- The fixed body of an electric leg; a piston slides in it. Heights run from its lower end.
- Lower end: a round retainer, Ø69.95, 10 mm high, carries a 32 mm buffer. Upper end: a cap whose Ø69.95 spigot reaches 11 mm in and carries a 44 mm buffer, Ø62.
- Between the buffers: piston with nut, 91 mm long, on guide bands for a 70 mm bore, and 409 mm of travel.
- Both end pieces are 84 mm square, with four M8 screws on a 64 mm square.
- Two magnetic switches, 28 mm long, for T-slots with a 5 mm mouth, sense a magnet on the piston. Their positions must be adjustable.
- Air must pass in and out at both ends through M10 × 1 breathers.
- At the bottom stop, a grease nipple at height 47.5 mm must be reached from outside.
- Pull: 9 kN. Some dripping water. 60 a year.

Adding up the contents gives the length: 10 + 32 + 91 + 409 + 44 + 11 = 597 mm.

The switches must sense a magnet through the wall, which rules out plain steel. Cylinder profile in 6063-T6 already has the bore, the T-slots and the outside, so at 60 a year it is sawn, not machined from solid. The bore is honed to 70 mm for the guide bands, and both ends are faced square to it. Anodising protects it from water.

Each face has two T-slots, 5.5 mm deep, so a switch can slide to its place. About 4 mm of wall remains behind them. Even so, the section is about 2,700 mm², and 9 kN makes 3 MPa.

The screw holes run the full length at core size and are tapped 22 mm deep at both ends. One breather port is at 47 mm, in front of the nipple, so it also serves for greasing. The other is at 571 mm, beyond the piston's reach; it opens beside the upper buffer, which leaves 4 mm all round for the air.

The model, in CadQuery:

```python
"""Tube. Its lower end, from which the brief's heights run, lies at z = 423."""

import cadquery as cq

TAP_D, TAP_CORE = 8, 6.8
PORT_D = 10
TUBE_W, TUBE_CORNER, TUBE_BORE, TUBE_PITCH, TUBE_Z, TUBE_TOP, TUBE_TAP = 84, 110, 70, 64, 423, 1020, 22
SLOT_Y, SLOT_MOUTH, SLOT_W, SLOT_LIP, SLOT_DEEP = 17, 5, 6.4, 1.2, 5.5
FLUTE_Y, FLUTE_W, FLUTE_DEEP = 28, 3, 1.2
BREATHER_Z = (470, 994)


def corners_of(width, length):
    return [(a * width / 2, b * length / 2) for a, b in ((-1, -1), (1, -1), (1, 1), (-1, 1))]


TUBE_HOLES = corners_of(TUBE_PITCH, TUBE_PITCH)


def tube_outline():
    """The extruded section: two switch slots and two flutes in each face."""
    half, face = TUBE_W / 2, []
    corner = ((TUBE_CORNER / 2) ** 2 - half ** 2) ** 0.5
    slot = [(0, -SLOT_MOUTH / 2), (SLOT_LIP, -SLOT_MOUTH / 2), (SLOT_LIP, -SLOT_W / 2), (SLOT_DEEP, -SLOT_W / 2)]
    slot += [(deep, -y) for deep, y in reversed(slot)]
    flute = [(0, -FLUTE_W / 2), (FLUTE_DEEP, 0), (0, FLUTE_W / 2)]
    for at, shape in ((-corner, [(0, 0)]), (-FLUTE_Y, flute), (-SLOT_Y, slot), (SLOT_Y, slot), (FLUTE_Y, flute), (corner, [(0, 0)])):
        face += [(half - deep, at + y) for deep, y in shape]
    points = []
    for _ in range(4):
        points += face
        face = [(-y, x) for x, y in face]  # a quarter turn
    return points


breathers = (
    cq.Workplane("YZ")
    .pushPoints([(0, z) for z in BREATHER_Z])
    .circle(PORT_D / 2)
    .extrude(TUBE_W / 2)
)

tube = (
    cq.Workplane("XY", origin=(0, 0, TUBE_Z))
    .polyline(tube_outline())
    .close()
    .extrude(TUBE_TOP - TUBE_Z)
    .faces(">Z")
    .workplane(origin=(0, 0, TUBE_TOP))
    .hole(TUBE_BORE)
    .pushPoints(TUBE_HOLES)
    .hole(TAP_CORE)
    # threads at their major diameter, in both ends
    .faces(">Z")
    .workplane(origin=(0, 0, TUBE_TOP))
    .pushPoints(TUBE_HOLES)
    .hole(TAP_D, TUBE_TAP)
    .faces("<Z")
    .workplane(origin=(0, 0, TUBE_Z))
    .pushPoints(TUBE_HOLES)
    .hole(TAP_D, TUBE_TAP)
    .cut(breathers)
)

result = tube
```
